We need the fixed body of a hand rivet gun, 50,000 a year. Datum: the nose axis at the body's underside; x toward the handle, z up.

- Nose tube: on the axis from below, 15.9 mm spigot, 18 mm shoulder. It is laser-welded to your floor all round the spigot, and the weld carries the pull.
- Lever: 18.5 mm wide, between your walls, on a 5.85 mm pin at x 12.3, z 23.8. The pin holds 24.3 mm overall.
- Cross pin: 7.85 mm, swings 12.5 mm ahead of the pivot, from 13.5° above it to 23° below. It must go in and out sideways.
- Three spare nosepieces: M8 × 0.75, 10 mm hexagons outside, shanks up to 13.5 mm inside. Their wrench is made for a pitch of 26 mm.
- A soft grip, 22 to 23 mm wide outside, pushes on from x 226 to 128 and must stay on.

The tube pushes up with 6.5 kN and the pivot down with 7 kN. The hands give up to 490 N at x 191; at 400 N the lever's heel lands inside at x 34 to 42 with 2.8 kN. Damp garages.

The body has to carry 7 kN from a pivot to a floor and also serve as a handle, so I fold one channel from 2.5 mm S355. Dies pay at this volume, and powder coat keeps off rust.

Inside, the head is 19.3 mm wide: the lever plus 0.4 mm each side. Bearing at the pivot is 7000 / (2 × 2.5 × 5.85) = 240 MPa. The cheeks are 36 mm high there and fall to a 13 mm handle. Where they are 14 mm high, 490 N bends them to about 200 MPa.

An 11 mm curved slot in each cheek clears the cross pin by about 1.6 mm on either side. It leaves 4 mm of steel to the pivot hole.

The sheet alone is short for a thread, so collars drawn 1.5 mm up give the spares 4 mm. They sit at x 30.5, 56.5 and 82.5.

The handle narrows to 18.5 mm and tapers by 0.5° inside the grip. Barbs 0.4 mm high on its edges bite into the soft bore.

The part in CadQuery (millimetres):

```python
"""Frame."""

import cadquery as cq
from math import cos, radians, sin, tan

sheet = 2.5
floor_r = 4.5
handle_w, side_play = 18.5, 0.4  # width of the lever and of the frame's handle
frame_w = handle_w + 2 * (side_play + sheet)
taper_from, taper_to, taper_r = 74, 122, 200  # the frame narrows to its handle
frame_front, cheek_h, handle_h = -18.5, 36, 13
frame_end = 221
handle_fall = 0.5  # the handle tapers by this angle inside its grip
cheek_lean, cheek_r, chin_r = 14, 9, 4
cheek_fall = [(50, cheek_h), (58, 27.5), (68, 21), (78, 17.5), (88, 15.5), (103, 14), (121, handle_h)]
slot_w, slot_from, slot_to = 11, 12, -25  # degrees above the pivot
spare_x, spare_pitch = 30.5, 26
spares = [(spare_x + i * spare_pitch, 0) for i in range(3)]
collar_h = 1.5  # collars pierced and drawn up for the short threads that store the spares
arm, arm_rise = 12.5, 10  # pivot to cross pin, and its angle when latched
pivot = (arm * cos(radians(arm_rise)), 23.8)
pivot_d = 6
spigot_hole = 16
thread_d = 8
barb_x, barb_len, barb_h = (185, 200), 6, 0.4  # on the handles' edges, they bite into the grips' smooth bores


def polar(centre, radius, angle):
    return (centre[0] + radius * cos(radians(angle)), centre[1] + radius * sin(radians(angle)))


def leaning(line, z):
    """The point at height z on a line given as x, z and lean."""
    return (line[0] + (z - line[1]) * tan(radians(line[2])), z)


def side_plane():
    """The plane beside the frame from which its side profiles are extruded across it."""
    return cq.Workplane("XZ", origin=(0, frame_w, 0))


def frame_form(inset=0.0):
    """The solid round which the frame's channel lies, inset from its outside."""
    head, handle = frame_w / 2 - inset, handle_w / 2 - inset
    side = [(frame_front - 12, head), (taper_from, head), (taper_to, handle), (frame_end + 12, handle)]
    plan = side + [(x, -y) for x, y in reversed(side)]
    outline = (
        cq.Sketch()
        .polygon([*reversed(plan), plan[-1]])
        .vertices(cq.selectors.BoxSelector((taper_from - 1, -frame_w, -1), (taper_to + 1, frame_w, 1)))
        .fillet(taper_r)
    )
    return (
        cq.Workplane("XY", origin=(0, 0, inset))
        .placeSketch(outline)
        .extrude(cheek_h + 10 - inset)
        .faces("<Z")
        .edges("not |Y")
        .fillet(floor_r - inset)
    )


def barbs(edge, rise):
    """Teeth that stand out from the edge through this point, with their ramps toward the handle's end."""
    places = [
        cq.Location((x, edge[1] + (x - edge[0]) * tan(radians(rise)), 0), (0, 0, 1), rise) for x in barb_x
    ]
    tooth = [(0, barb_h), (0, -barb_h), (2 * barb_len, -barb_h), (0, barb_h)]
    row = cq.Sketch().push(places).polygon(tooth)
    return side_plane().placeSketch(row).extrude(2 * frame_w)


def rounded_fall():
    """The cheek's falling edge, with the arc that rounds it into the cheek's level top."""
    fall = cq.Edge.makeSpline(
        [cq.Vector(*p) for p in cheek_fall], tangents=[cq.Vector(1, -1.1), cq.Vector(1, 0)]
    )
    # the arc touches the fall where its centre lies chin_r below the top
    low, high = fall.paramAt(0), fall.paramAt(0.1)
    for _ in range(50):
        touch = (low + high) / 2
        point = fall.positionAt(touch, mode="parameter")
        along = fall.tangentAt(touch, mode="parameter")
        if point.y - chin_r * along.x > cheek_h - chin_r:
            low = touch
        else:
            high = touch
    top = cq.Vector(point.x + chin_r * along.y, cheek_h)
    arc = cq.Edge.makeTangentArc(top, cq.Vector(1, 0), point)
    return top, [arc, fall.trim(touch, fall.paramAt(1))]


def frame_side():
    """The cheek and handle as seen from the side."""
    foot, brow = leaning((frame_front, 0, cheek_lean), 0), leaning((frame_front, 0, cheek_lean), cheek_h)
    tail = (frame_end, handle_h - (frame_end - cheek_fall[-1][0]) * tan(radians(handle_fall)))
    top, fall = rounded_fall()
    corners = [cheek_fall[-1], tail, (frame_end, -1), (taper_from, -1), (taper_from, 0), foot, brow]
    lines = cq.Wire.makePolygon([*[cq.Vector(*p) for p in corners], top])
    outline = cq.Wire.assembleEdges([*fall, *lines.Edges()])
    side = side_plane().placeSketch(cq.Sketch().face(outline)).extrude(2 * frame_w)
    for (x, z), radius in [(brow, cheek_r), (foot, chin_r), (tail, chin_r)]:
        side = side.edges(cq.selectors.NearestToPointSelector((x, 0, z))).fillet(radius)
    return side


def cheek_slot():
    r = slot_w / 2
    start, end = polar(pivot, -arm, -slot_from), polar(pivot, -arm, -slot_to)
    return (
        side_plane()
        .moveTo(*polar(pivot, -arm - r, -slot_from))
        .threePointArc(polar(pivot, -arm - r, 0), polar(pivot, -arm - r, -slot_to))
        .threePointArc(polar(end, r, 270 - slot_to), polar(pivot, -arm + r, -slot_to))
        .threePointArc(polar(pivot, -arm + r, 0), polar(pivot, -arm + r, -slot_from))
        .threePointArc(polar(start, r, 90 - slot_from), polar(pivot, -arm - r, -slot_from))
        .close()
        .extrude(2 * frame_w)
    )


profile = (
    frame_side()
    .union(barbs(cheek_fall[-1], -handle_fall))
    .cut(cheek_slot())
    .cut(side_plane().moveTo(*pivot).circle(pivot_d / 2).extrude(2 * frame_w))
)
collars = (
    cq.Workplane("XY", origin=(0, 0, sheet))
    .pushPoints(spares)
    .circle((thread_d + sheet) / 2)
    .extrude(collar_h)
)
spigot = cq.Workplane("XY").circle(spigot_hole / 2).extrude(2 * sheet)
threads = cq.Workplane("XY").pushPoints(spares).circle(thread_d / 2).extrude(2 * sheet)

frame = (
    frame_form()
    .cut(frame_form(sheet))
    .intersect(profile)
    .union(collars)
    .cut(spigot)
    .cut(threads)
)

result = frame
```
